- Clamps a removable fluid manifold to its mount through a spring, tightened by finger and often undone.
- Datum: the mount's front face; z towards the user.
- The mount is aluminium, 16 mm thick, with an M4 thread right through.
- The screw passes the manifold's cap and end plate in 5.3 mm holes. The spring's seat is at z = 106, and the spring must be held to 11 mm, where it gives 93 N, however hard the user turns.
- A grip is fixed to the outer end by an M3 cap screw that reaches 6.5 mm in; it bears on the spring at z = 117.
- Finger torque up to 0.5 N m.
- Buffer and dilute bleach run over it.
- Four in each machine, so 2,000 a year.

The clamping force must come from the spring and not from the user's fingers. The screw therefore has a shoulder: the 5 mm shank stops on the mount, and from there to the grip it is always 117 mm, which sets the spring to its 11 mm.

The M4 end is 10 mm long, and its last 1.5 mm before the shoulder is a relief, so the shoulder can seat fully. At the relief, 3 mm thick, the spring's 93 N gives 13 MPa. At 0.5 N m the shoulder is drawn down with about 0.5 / (0.2 x 0.004) = 625 N, or 88 MPa. Even with the whole torque as twist, 94 MPa, that combines to 185 MPa, which 316 bears, as it yields at 205 MPa or more.

The shank keeps the drawn rod's own 5 mm, so only the ends are machined, and it has 0.15 mm of air all round in the 5.3 mm holes. The outer end is tapped M3, 8 mm deep, with 1 mm of wall round it. The rod is 316, passivated after machining, because of the buffer and bleach. 303 would not stand up to them: the sulphur that makes it easy to turn also lets chlorides pit it, and passivating does not cure that. 316 is slower to turn and tap, but only the ends need it.

The model, in build123d:

```python
"""Manifold screw, of drawn 316 rod, passivated after machining. Turned finger-tight by its collar until its shoulder, at z = 0, stops on the mount; the spring alone clamps the manifold."""

from collections import namedtuple
from build123d import *

BLOCK_FRONT = -45
BLOCK_BACK = 52
CAP_T = 4
END_T = 10
MOUNT_FRONT = BLOCK_BACK + CAP_T
TIE_D = 5
TIE_SPRING_L = 11
TIE_SPRING_SINK = 5
PLUS_X = (1, 0, 0)
PLUS_Y = (0, 1, 0)
UP = (0, 0, 1)
DOWN = (0, 0, -1)
PITCH = {2: 0.4, 2.5: 0.45, 3: 0.5, 4: 0.7, 5: 0.8, 6: 1, 10: 1.5}
LEAD_IN = 0.3
Bore = namedtuple("Bore", "at along d depth kind through", defaults=("drill", False))


def at(point, axis=UP, x=None):
    """The place whose z points along axis."""
    return Location(Plane(point, x_dir=x or (PLUS_Y if abs(axis[0]) > 0.9 else PLUS_X), z_dir=axis))


def drill(holes):
    """Cuts the holes: tapped ones at the major diameter with the core drilled on, reamed ones with a lead-in."""
    tools = []
    for hole in holes:
        plane = Plane(at(hole.at, hole.along))
        tools.append(Solid.make_cylinder(hole.d / 2, hole.depth, plane))
        if hole.kind == "tap" and not hole.through:
            tools.append(Solid.make_cylinder((hole.d - PITCH[hole.d]) / 2, 3 * PITCH[hole.d], plane.offset(hole.depth)))
        if hole.kind == "ream" and not hole.through:
            tools.append(Solid.make_cylinder(round(hole.d, 1) / 2 - 0.1, 0.6, plane.offset(hole.depth)))
        if hole.kind == "ream":
            tools.append(Solid.make_cone(hole.d / 2 + LEAD_IN, hole.d / 2, LEAD_IN, plane))
        if hole.kind == "lead":  # the cone starts outside, for a mouth in a sloping face
            tools.append(Solid.make_cone(hole.d / 2 + 3 * LEAD_IN, hole.d / 2, 3 * LEAD_IN, plane.offset(-2 * LEAD_IN)))
    if tools:
        add(tools, mode=Mode.SUBTRACT)


def turned(outline):
    """Revolves an outline of (radius, z) about z."""
    with BuildPart() as piece:
        with BuildSketch(Plane.XZ):
            Polygon(*outline, align=None)
        revolve(axis=Axis.Z)
    return piece.part


TIE_L = MOUNT_FRONT - BLOCK_FRONT + END_T - TIE_SPRING_SINK + TIE_SPRING_L
TIE_THREAD, TIE_THREAD_L, TIE_RELIEF, TIE_TAP, TIE_TAP_L = 4, 10, 1.5, 3, 8
TIE_OUTLINE = [(TIE_THREAD / 2 - 0.5, -TIE_THREAD_L), (TIE_THREAD / 2, 0.5 - TIE_THREAD_L), (TIE_THREAD / 2, -TIE_RELIEF), (TIE_THREAD / 2 - 0.5, -TIE_RELIEF),
               (TIE_THREAD / 2 - 0.5, 0), (TIE_D / 2, 0), (TIE_D / 2, TIE_L)]

body = turned([(0, -TIE_THREAD_L), *TIE_OUTLINE, (0, TIE_L)])
with BuildPart() as screw:
    add(body)
    drill([Bore((0, 0, TIE_L), DOWN, TIE_TAP, TIE_TAP_L, "tap")])

result = screw.part
```
